To tighten a conveyor's chain, an M16 threaded rod pushes each head bearing up the incline, and a block on the casing's outer wall must take the rod's thrust. The rod runs parallel to the 5 mm mild steel wall with its axis 32 mm from the wall's face, and passes through the block between two nuts of 24 mm across flats, which a fitter turns with a spanner. In a jam the thrust reaches 7.4 kN along the rod; the place is dry apart from splashes, and with one block on each side the yearly number is 120.

The thrust acts 32 mm off the wall, so the block is a short cantilever, bent about its thin direction: 7,400 x 32 = 237 N m at the foot. A section 50 mm wide and 20 mm thick has a modulus of 3,333 mm³ and sees 71 MPa. At 10 mm thick it would see 284 MPa and yield, so I stay with 20 mm.

S235 plate matches the wall and welds to it all round the foot. The block reaches 20 mm beyond the rod's axis, which gives the nuts a full seat. The hole is 17.5 mm, so the rod can settle in line with the bearing although the block was welded on. The outer corners are rounded to 8 mm. The outline is laser-cut and the hole drilled.

The model, in FreeCAD:

```python
"""Tension block. The origin is on the rod's axis, which runs along y; the wall's face is at x = -32."""

import FreeCAD as App
import Part
from FreeCAD import Vector

HALF = 390
BLOCK_T = 20
BLOCK_W = 50
TENSION_X = 422
TENSION_HOLE = 17.5

foot = TENSION_X - HALF
hole = TENSION_HOLE
width = BLOCK_W
top = 20
thick = BLOCK_T

half = width / 2
lug = Part.makeBox(foot + top, thick, width, Vector(-foot, -thick / 2, -half))
corners = [
    e for e in lug.Edges
    if abs(e.CenterOfMass.x - top) < 0.01 and abs(abs(e.CenterOfMass.z) - half) < 0.01
]
lug = lug.makeFillet(8, corners)
lug = lug.cut(Part.makeCylinder(hole / 2, thick + 2, Vector(0, -thick / 2 - 1, 0), Vector(0, 1, 0)))

result = lug
Part.show(result)
```
